A hinged steel guard of about 8 kg lies over each support leg of a demolition robot and rises and falls with it. Your part is the fixed half of its hinge, carried by the beam at the machine's end.

From the beam's middle, its two plates stand between 60 and 76 mm on either side. The guard's cheeks have their inner faces at 104 mm on either side, and a 16 mm pin runs through everything. The plates' nearest edge is 26 mm from the pin's axis.

The guard must not shift sideways into the plates. It turns through 95°, slowly and seldom, gets knocked by falling concrete, and sits in dirt without any care. 480 a year are needed.

One tube through both plates does the work of two separate bosses and keeps their bores in line. It is sawn from S355 tube and welded into the beam.

The bore is 16.4 mm, loose enough for a 16 mm pin that lives in dirt and turns seldom, so it has no bush. The outside is 25.4 mm, which gives a 4.5 mm wall and leaves about 13 mm of plate between the tube and the nearest edge.

At 206 mm long, the tube ends 1 mm short of each cheek. It stands 27 mm out of the plates on both sides, so the guard is guided sideways by the tube's ends and cannot reach the beam.

The model, in build123d:

```python
"""Guard tube."""

from build123d import *

ORIGIN = (0, 0)
FLAP_HALF = 104
FLAP_PIN_D = 16
FLAP_TUBE_D = 25.4


def disc(diameter, centre=ORIGIN):
    with BuildSketch() as sketch:
        with Locations(centre):
            Circle(diameter / 2)
    return sketch.face()


def pierced(face, *cuts):
    """A face less windows (faces) and rows of holes (diameter, centres)."""
    with BuildSketch() as sketch:
        add(face)
        for cut in cuts:
            if isinstance(cut, tuple):
                with Locations(*cut[1]):
                    Circle(cut[0] / 2, mode=Mode.SUBTRACT)
            else:
                add(cut, mode=Mode.SUBTRACT)
    return sketch.sketch


with BuildPart() as piece:
    extrude(pierced(disc(FLAP_TUBE_D), disc(FLAP_PIN_D + 0.4)), FLAP_HALF - 1, both=True)

result = piece.part
```
